A pole-mounted 12 kV breaker keeps its three poles in one dry tank, 450 mm wide and 500 mm long outside. Design the tank's long side wall.

- One design serves left and right: 4,000 a year.
- It stands on the floor plate and carries the top flange, 547 mm higher. The flange's opening is 444 x 494 mm with 6 mm corners; nothing may stand into it.
- It meets end walls 427.6 mm wide, centred, whose outer faces are 500 mm apart. Floor, flange and end walls are mild steel.
- Flat outside seats, from the wall's middle and foot: earth boss, 30 mm across, 150 forward and 68 up; bonding pad, 50 mm square, 44 forward and 488 up; label frame, 218 x 134 mm, central and 163 up.
- Inside pressure reaches 0.15 bar: 0.015 x 500 x 547 = 4.1 kN on the wall.
- Airtight; outdoors, -25 to +40 °C, rain and sun.

The wall must hold 4.1 kN of air pressure without bulging much, join four neighbours airtight, and leave three flat seats.

**Material and process.** S235 sheet, 3 mm thick, welds readily to the neighbours. Beads and both corners are pressed in one stroke, and the welded tank is powder-coated.

**Corners.** Each end turns in by 11 mm, which leaves 0.2 mm to the end wall. The seam then lies on a flat face instead of on the tank's corner. The inner bend radius of 6 mm follows the flange's opening.

**Beads.** They stand 3 mm outward, so the section is 6 mm deep where the plain sheet has 3. A frame of 124 x 96 mm sits 394 mm above the foot, and four rays run outward from its corners. All beads stay clear of the label, earth and bonding seats.

**One part for both sides.** The pattern is symmetrical, so the same pressing turned round makes the opposite wall.

CAD program (build123d, mm):

```python
"""Tank side, drawn lying with its outside up: x runs along the tank from the wall's middle, y is the height above its foot, and z = 0 is its flat outer face."""

from math import acos, atan2, cos, degrees, dist, radians, sin
from build123d import *

ORIGIN = (0, 0)
CUT = Mode.SUBTRACT


def polar(centre, radius, angle):
    return centre[0] + radius * cos(radians(angle)), centre[1] + radius * sin(radians(angle))


def heading(a, b):
    return degrees(atan2(b[1] - a[1], b[0] - a[0]))


def seen_from(origin, point):
    return point[0] - origin[0], point[1] - origin[1]


TANK_L = 500
TANK_T = 3
TANK_CORNER = 6
TANK_RETURN = 11
PAD_T = 2
RAIL_H = 35
FLOOR_T = 5
FLOOR_Z = PAD_T + RAIL_H + FLOOR_T
RIM_Z = 589
RIB_Z, RIB_H, RIB_R, RIB_FRAME, RIB_CORNER, RIB_REACH = 436, 3, 9, (124, 96), 12, (368, 264)


def tangent_angle(a, b, radius_a, radius_b):
    return degrees(acos((radius_a - radius_b) / dist(a, b)))


def arm(a, radius_a, b, radius_b):
    """Two eyes and the tangents between them."""
    along, spread = heading(a, b), tangent_angle(a, b, radius_a, radius_b)
    with BuildSketch() as sketch:
        with BuildLine():
            heel = ThreePointArc(*(polar(a, radius_a, along + turn) for turn in (spread, 180, -spread)))
            toe = ThreePointArc(*(polar(b, radius_b, along + turn) for turn in (-spread, 0, spread)))
            Line(heel @ 1, toe @ 0)
            Line(toe @ 1, heel @ 0)
        make_face()
    return sketch.sketch


def folded(points, thickness, radius):
    """Section of bent sheet: one face follows the points, the metal lies to their left, and the bends have this inner radius."""
    ways = [heading(a, b) for a, b in zip(points, points[1:])]
    turns = [0, *((b - a + 180) % 360 - 180 for a, b in zip(ways, ways[1:])), 0]
    other = [polar(p, thickness / cos(radians(turn / 2)), way + 90 + turn / 2) for p, way, turn in zip(points, [ways[0], *ways], turns)]
    with BuildSketch() as sketch:
        Polygon(*points, *reversed(other), align=None)
        for near, far, turn in zip(points, other, turns):
            if turn:
                inner, outer = (far, near) if turn > 0 else (near, far)
                fillet(sketch.vertices().sort_by_distance((*inner, 0))[0], radius)
                fillet(sketch.vertices().sort_by_distance((*outer, 0))[0], radius + thickness)
    return sketch.sketch


def circles(diameter, *places):
    with BuildSketch() as sketch:
        with Locations(*(places or [ORIGIN])):
            Circle(diameter / 2)
    return sketch.sketch


def rounded(width, height, radius):
    with BuildSketch() as sketch:
        RectangleRounded(width, height, radius)
    return sketch.sketch


def corners(width, height, centre=ORIGIN):
    return [(centre[0] + i * width / 2, centre[1] + j * height / 2) for i, j in ((-1, -1), (1, 1), (-1, 1), (1, -1))]


def rib_form(radius):
    """The round beads that are pressed into every wall: a frame with four rays."""
    with BuildPart() as form:
        frame = rounded(*RIB_FRAME, RIB_CORNER).wire()
        sweep(Plane(frame @ 0, z_dir=frame % 0) * circles(2 * radius), frame)
        for centre, end in zip(corners(*(size - 2 * RIB_CORNER for size in RIB_FRAME)), corners(*RIB_REACH)):
            ray = Plane(centre, x_dir=seen_from(centre, end), z_dir=(0, 0, 1))
            with BuildSketch(ray):
                add(arm((RIB_CORNER + radius / 2, 0), radius, (dist(centre, end), 0), radius))
                split(bisect_by=Plane.XZ)
            revolve(axis=Axis(ray.origin, ray.x_dir))
    return Pos(0, RIB_Z - FLOOR_Z, RIB_H - RIB_R) * form.part


def ribbed_wall(section, over=0):
    with BuildPart() as wall:
        add(rib_form(RIB_R))
        split(bisect_by=Plane.XY)
        extrude(Plane.XZ.offset(over) * section, RIM_Z - FLOOR_Z + 2 * over, dir=(0, 1, 0))
        add(rib_form(RIB_R - TANK_T), mode=CUT)
    return wall.part


half = TANK_L / 2

result = ribbed_wall(folded([(half, -TANK_RETURN), (half, 0), (-half, 0), (-half, -TANK_RETURN)], TANK_T, TANK_CORNER))
```
